Three of these bolts clamp a conductor in a cable lug. The fitter has a 10 mm hexagon key and no torque setting to follow, so the bolt itself must set the force.

All distances are from the lug's axis, along the bolt:
- M16 x 1.5 thread in the lug's wall from 13 to 21.3 mm, then a plain 17 mm recess out to the skin at 25 mm.
- With the conductor clamped, the bolt's tip stands anywhere from 1.2 to 12.4 mm out.
- Wanted clamping force: 13 to 15 kN a bolt.
- Afterwards nothing may stand beyond 25.9 mm from the lug's axis, because a rubber bore slides over it.
- For packing, the bolt is run in until its tip is 8.4 mm past the axis; its head must then lie below the skin.
- 18,000 a year.

The bolt twists off when it is tight enough. Because the tip's height varies by 11 mm, one neck would sometimes break outside the lug or be buried in its thread. There are three, starting 11.5, 15 and 18.5 mm from the tip, with radii of 3.9, 4.0 and 4.1 mm. They grow toward the head, so the lowest neck with no engaged thread above it breaks.

In 7075-T6, with about 330 MPa of shear strength, a neck fails at 2π/3 × r³ × 330, or 41 to 48 N·m. That gives 41 / (0.2 × 0.016) = 13 kN, up to 15 kN. On the thickest conductor the first neck runs from 23.9 to 25.0 mm, so the stub clears the rubber.

The bolt is 32 mm long and lies 1.4 mm below the skin when packed. It is turned in one chucking, so the thread runs on in step across the necks. The 10.1 mm hexagon socket is broached 8 mm deep, and the bolt is tin plated.

CAD program (CadQuery, mm):

```python
"""Shear bolt. Heights run from its tip toward its head, not from the lug's axis."""

import math

import cadquery as cq

BOLT_D = 16
BOLT_L = 32
POINT_R = 5
POINT_L = 1.5
BOLT_CORE_R = 7
BOLT_HEAD_Z = 22.5
BOLT_NECKS, BOLT_NECK_L = ((3.9, 11.5), (4, 15), (4.1, 18.5)), 1.1  # (radius, height)
KEY_AF, KEY_DEPTH, PILOT_D, PILOT_DEPTH = 10.1, 8, 10, 9  # for a 10 mm hexagon key
BOLT_POINT = [(POINT_R, 0), (BOLT_D / 2, POINT_L)]
BOLT_HEAD = [(BOLT_CORE_R, BOLT_HEAD_Z), (BOLT_D / 2, BOLT_HEAD_Z), (BOLT_D / 2, BOLT_L - 1), (BOLT_CORE_R, BOLT_L)]

r = BOLT_D / 2
necks = [corner for neck, z in BOLT_NECKS for corner in ((r, z), (neck, z), (neck, z + BOLT_NECK_L), (r, z + BOLT_NECK_L))]
key = (
    cq.Workplane("XY", origin=(0, 0, BOLT_L))
    .polygon(6, KEY_AF / math.cos(math.pi / 6))
    .extrude(-KEY_DEPTH)
)
bolt = (
    cq.Workplane("XZ")
    .polyline([(0, 0), *BOLT_POINT, *necks[:-1], (BOLT_CORE_R, necks[-1][1]), *BOLT_HEAD, (0, BOLT_L)])
    .close()
    .revolve(360, (0, 0), (0, 1))
    .faces(">Z")
    .workplane(origin=(0, 0, BOLT_L))
    .hole(PILOT_D, PILOT_DEPTH)
    .cut(key)
)

result = bolt
```
